The long bone of a robot thumb, which also houses the thumb's motor. Datum: its root pivot, a 2 mm pin between cheeks 21.4 mm apart; z runs toward the tip, y toward the grip side.

The tip's hinge, a 2.96 mm pin, is at y 9.5, z 72. On that pin, inside the bone, sits the motor's rod fork, 10.6 mm wide; outside it are the tip's ears, 14.4 mm apart. The motor, 10.8 x 13.2 x 56 mm, rocks on trunnions in the cheeks at y 11, z -3. Two 1 mm links, 11.5 mm apart inside, run beside it from y 9.5, z 2 to y 1.5, z 65, and swing out through the back. A return spring, 6.5 mm across and 7.4 mm wide, coils round the pivot.

The bone bends 38 degrees; at 40 it would meet the palm's fairing, which lies on the grip side. The tip takes 1 kg in grip and 1 kg sideways at z 90; hinge and pivot then carry about 80 N. 100 a year.

The motor, fork and links fill most of the inside, so this is a shell with strong ends. Sintered PA12 gives that hollow in one piece at a hundred a year; pivot and hinge are then reamed through both walls.

The sideways kilogram bends the bone hardest at the root: 9.81 x 90 = 880 N mm. There the bone is 21 mm wide, 0.2 mm clear of each cheek, and solid right across for the first 12 mm or so, then runs out into the wall. Only the spring's slot, 8.6 mm wide, interrupts it, which leaves two lugs of 6.2 mm on the pivot pin. I estimate 12 MPa under both loads, still to be tested.

Beyond the root a wall of 1.3 to 1.4 mm arches over the motor on the grip side. It thins to 0.8 mm where the motor's nose comes up as the bone bends. The back is open toward the tip, because the links swing out there.

At the hinge, ears of 1.55 mm fit between fork and tip: 80/(3 x 3.1) = 8.6 MPa in grip alone. The sideways kilogram, 18 mm beyond the hinge, adds up to 9.81 x 18/12.45 = 14 N to one ear, which then bears 54/(3 x 1.55) = 11.6 MPa.

The part in FreeCAD (millimetres):

```python
"""Thumb segment. The origin is the links' lower pin, at the brief's y 9.5, z 2; y runs away from the grip side."""

import math
import FreeCAD as App
import Part
from FreeCAD import Vector

NOSE_W = 8.4
NOSE_HIGH = 6.4
CLOSE_PLAY = 0.03
LEAD_IN = 0.3
PIN_D = 3
DOWEL_D = 2
DOWEL_RUN = DOWEL_D + CLOSE_PLAY
THUMB_PIVOT, THUMB_HINGE, THUMB_LINK_PIN = (9.5, -2), (0, 70), (8, 63)
BEND_COIL_WIRE, BEND_COIL_R, BEND_COIL_LEAN = 0.9, 2.8, 35  # a torsion spring
BEND_SLOT = 4.3
ROOT_R, ROOT_SOLID, ROOT_END = 2.8, 12, 26  # the segment's root: round the pivot, solid right across up to here, and run out into the wall
THUMB_ROWS = [(-6, 10.8, -10, 13, 6, 3), (16, 11, -10.4, 14.2, 6.2, 5.5), (25, 11.3, -11.6, 14.4, 6.4, 6.2), (33, 11.6, -12.5, 14, 6.2, 6.5),
              (48, 10.6, -9.4, 12, 5.2, 5.5), (69, 10.1, -3.8, 9, 2.6, 4)]
THUMB_FLANK, THUMB_WALL, HOOD_RIM = 10.5, 1.4, 1.4
HOOD_LIP, HOOD_ARCH = 30.7, 6  # the mouth's inner edge is cut back to a land of 0.8
THUMB_FORK_HALF = 5.3
THUMB_FORK_R = 3
THUMB_EAR = 7
TIP_HALF = 9.3
TIP_EAR_R = 3.3
BEND_SPRING = App.Placement(Vector(0, *THUMB_PIVOT), App.Rotation(Vector(0, 0, 1), 180))


def polar(centre, r, angle):
    return (centre[0] + r * math.cos(math.radians(angle)), centre[1] + r * math.sin(math.radians(angle)))


def outline(*corners):
    """A closed face through corners (a, b), or (a, b, radius) where they are rounded."""
    points = [Vector(c[0], c[1], 0) for c in corners]
    rounds = []
    for i, c in enumerate(corners):
        p = points[i]
        if len(c) > 2:
            u = (points[i - 1] - p).normalize()
            v = (points[(i + 1) % len(points)] - p).normalize()
            half = u.getAngle(v) / 2
            run = c[2] / math.tan(half)
            middle = p + (u + v).normalize() * (c[2] / math.sin(half) - c[2])
            rounds.append((p + u * run, middle, p + v * run))
        else:
            rounds.append((p,))
    edges = []
    for i, points_here in enumerate(rounds):
        if len(points_here) == 3:
            edges.append(Part.Arc(*points_here).toShape())
        edges.append(Part.makeLine(points_here[-1], rounds[(i + 1) % len(rounds)][0]))
    return Part.Face(Part.Wire(edges))


def disc(centre, r):
    return Part.Face(Part.Wire(Part.makeCircle(r, Vector(centre[0], centre[1], 0))))


def rect(a0, a1, b0, b1, r=0):
    return outline(*[(a, b, r) if r else (a, b) for a, b in ((a0, b0), (a1, b0), (a1, b1), (a0, b1))])


def lever(p, rp, q, rq):
    """Two eyes and the tangents between them."""
    angle = math.degrees(math.atan2(q[1] - p[1], q[0] - p[0]))
    turn = math.degrees(math.acos((rp - rq) / math.dist(p, q)))
    a, b, c, d, back, tip = [Vector(*v, 0) for v in (
        polar(p, rp, angle + turn), polar(p, rp, angle - turn), polar(q, rq, angle - turn), polar(q, rq, angle + turn),
        polar(p, -rp, angle), polar(q, rq, angle))]
    return Part.Face(Part.Wire([Part.Arc(a, back, b).toShape(), Part.makeLine(b, c),
                                Part.Arc(c, tip, d).toShape(), Part.makeLine(d, a)]))


def along_x(face, x0, x1):
    """Extrudes a (y, z) face."""
    place = App.Placement(Vector(x0, 0, 0), App.Rotation(Vector(1, 1, 1), 120))
    return face.transformed(place.toMatrix()).extrude(Vector(x1 - x0, 0, 0))


def both_sides(face, x0, x1):
    return Part.makeCompound([along_x(face, x0, x1), along_x(face, -x1, -x0)])


def along_y(face, y0, y1):
    """Extrudes an (x, z) face."""
    place = App.Placement(Vector(0, y0, 0), App.Rotation(Vector(1, 0, 0), 90))
    return face.transformed(place.toMatrix()).extrude(Vector(0, y1 - y0, 0))


def along_z(face, z0, z1):
    """Extrudes an (x, y) face."""
    return face.translated(Vector(0, 0, z0)).extrude(Vector(0, 0, z1 - z0))


def lead_in(part, mouth, inward, d):
    """Chamfers a bore's mouth."""
    return part.cut(Part.makeCone(d / 2 + LEAD_IN + 0.05, d / 2 - 0.05, LEAD_IN + 0.1, mouth - inward * 0.05, inward))


def pivot_hole(part, centre, d, mouth):
    """A bore right across a piece, chamfered at x = mouth, where its pin goes in."""
    part = part.cut(along_x(disc(centre, d / 2), -15, 15))
    return lead_in(part, Vector(mouth, *centre), Vector(-math.copysign(1, mouth), 0, 0), d)


def even(rows, count):
    """Rows at even steps, on curves that pass through the given ones and never overshoot them."""
    steps = [math.hypot(b[0] - a[0], max(abs(v - u) for u, v in zip(a[1:4], b[1:4]))) for a, b in zip(rows, rows[1:])]
    rates = [[(v - u) / h for u, v in zip(a, b)] for a, b, h in zip(rows, rows[1:], steps)]
    slopes = [rates[0], *([2 * p * q / (p + q) if p * q > 0 else 0 for p, q in zip(a, b)] for a, b in zip(rates, rates[1:])), rates[-1]]
    out = []
    for i in range(count):
        s, k = i * sum(steps) / (count - 1), 0
        while k < len(steps) - 1 and s > steps[k]:
            s, k = s - steps[k], k + 1
        t, h = s / steps[k], steps[k]
        out.append([(1 + 2 * t) * (1 - t) ** 2 * a + t * (1 - t) ** 2 * h * p + t * t * (3 - 2 * t) * b + t * t * (t - 1) * h * q
                    for a, b, p, q in zip(rows[k], rows[k + 1], slopes[k], slopes[k + 1])])
    return out


def boxy(z, half, front, back, rf, rb):
    """A section with flat sides and rounded corners."""
    corners = [((half - rb, back - rb), rb), ((rb - half, back - rb), rb), ((rf - half, front + rf), rf), ((half - rf, front + rf), rf)]
    arcs = [[Vector(*polar(c, r, 90 * k + a), z) for a in (0, 45, 90)] for k, (c, r) in enumerate(corners)]
    edges = []
    for k in range(4):
        edges += [Part.Arc(*arcs[k]).toShape(), Part.makeLine(arcs[k][2], arcs[(k + 1) % 4][0])]
    return Part.Wire(edges)


def limb(rows, count):
    return Part.makeLoft([boxy(*r) for r in even(rows, count)], True, False, False, 8)


front, foot = (v - ROOT_R for v in THUMB_PIVOT)
mouth = THUMB_FLANK - THUMB_WALL - 0.2
side = outline((front, foot, ROOT_R), (12, foot, ROOT_R), (17, 8), (17, 56), (7.6, 59.6), (3.6, 66.6, 3.4), (-2.6, 66.6), (-6, 68), (-16, 60), (-16, 31.5),
               (2.6, 9.4, 1.5), (front, 9, 3.4))

room = limb([(z, min(half, THUMB_FLANK) - THUMB_WALL, top + THUMB_WALL - 0.1, bottom - THUMB_WALL, rt - 1.6, rb - 2) for z, half, top, bottom, rt, rb in THUMB_ROWS], 20)
room = room.cut(along_x(outline((front, -8), (front, ROOT_SOLID, 10), (14, ROOT_END), (14, -8)), -12, 12))
room = room.fuse(along_z(rect(-NOSE_W / 2 - 0.3, NOSE_W / 2 + 0.3, -NOSE_HIGH - 0.7, 0, 1.5), 45, 53.8))  # the servo's nose comes up to here
room = room.fuse(along_y(rect(-THUMB_EAR, THUMB_EAR, 43, 75, 3.5), 5, 20))  # the links swing through the floor
room = room.cut(both_sides(outline((-9, 52), (2.4, 58), (2.4, 75), (-9, 75)), THUMB_FORK_HALF + 0.15, 12))

# its sloping roof bears the spring's leg
coil_outside = BEND_COIL_R + BEND_COIL_WIRE / 2
bulge = math.sqrt((coil_outside + 1) ** 2 - coil_outside ** 2)
low, high = Vector(coil_outside, -bulge, 0), Vector(coil_outside, bulge, 0)
spring_side = Part.Face(Part.Wire([
    Part.Arc(low, Vector(coil_outside + 1, 0, 0), high).toShape(),
    *Part.makePolygon([high, Vector(coil_outside, 17, 0), Vector(-8, 17, 0), Vector(-8, -7, 0), Vector(coil_outside, -7, 0), low]).Edges]))
spring_room = along_x(spring_side, -BEND_SLOT, BEND_SLOT)
spring_room = spring_room.makeFillet(1, [e for e in spring_room.Edges if e.BoundBox.XLength < 1])

# flat between the cheeks, and blended into the hood
flanks = both_sides(outline((-14, 21), (-5.4, 39, 30), (0, 47.5, 30), (20, 66), (20, -12), (-14, -12)), THUMB_FLANK, THUMB_FLANK + 6)
flanks = flanks.makeFillet(3, [e for e in flanks.Edges if abs(e.CenterOfMass.x) < THUMB_FLANK + 1])

segment = limb(THUMB_ROWS, 20)
segment = segment.cut(along_x(outline((-16, 37.4), (0, 11.4, 5), (0, -8), (-16, -8)), -13, 13))  # the hood's mouth, which passes the fairing
# the sharp edges of the lofted skin, round the mouth's sloping face
rim = [e for e in segment.Edges if e.CenterOfMass.y < -1
       and all(abs(v.Z - 11.4 + v.Y * (37.4 - 11.4) / 16) < 0.01 for v in e.Vertexes)]
segment = segment.makeFillet(HOOD_RIM, rim)
segment = segment.common(along_x(side, -12, 12))
segment = segment.cut(flanks)
segment = segment.cut(room)
segment = segment.cut(along_y(rect(-mouth, mouth, 10, HOOD_LIP, HOOD_ARCH), -16, -4))
segment = segment.cut(along_x(lever(THUMB_HINGE, THUMB_FORK_R + 0.3, (0, 60), THUMB_FORK_R + 0.3), -THUMB_FORK_HALF - 0.15, THUMB_FORK_HALF + 0.15))
segment = segment.cut(along_y(rect(-THUMB_FORK_HALF, THUMB_FORK_HALF, 66.4, 72, 0.8), -8, 0))  # the notch between the hood's two horns
segment = segment.fuse(both_sides(lever(THUMB_HINGE, THUMB_FORK_R, (0, 63), 2.3), THUMB_FORK_HALF + 0.15, THUMB_EAR))
segment = segment.cut(both_sides(lever(THUMB_HINGE, TIP_EAR_R + 0.3, THUMB_LINK_PIN, TIP_EAR_R + 0.3), THUMB_EAR, TIP_HALF + 0.25))
segment = segment.cut(both_sides(disc(THUMB_LINK_PIN, TIP_EAR_R + 0.1), THUMB_EAR, 12))
lean = App.Placement(Vector(0, 0, 0), App.Rotation(Vector(1, 0, 0), BEND_COIL_LEAN))
segment = segment.cut(spring_room.transformed((BEND_SPRING * lean).toMatrix()))
segment = pivot_hole(segment, THUMB_HINGE, PIN_D, THUMB_EAR)
segment = pivot_hole(segment, THUMB_PIVOT, DOWEL_RUN, -THUMB_FLANK)

result = segment.removeSplitter()
Part.show(result)
```
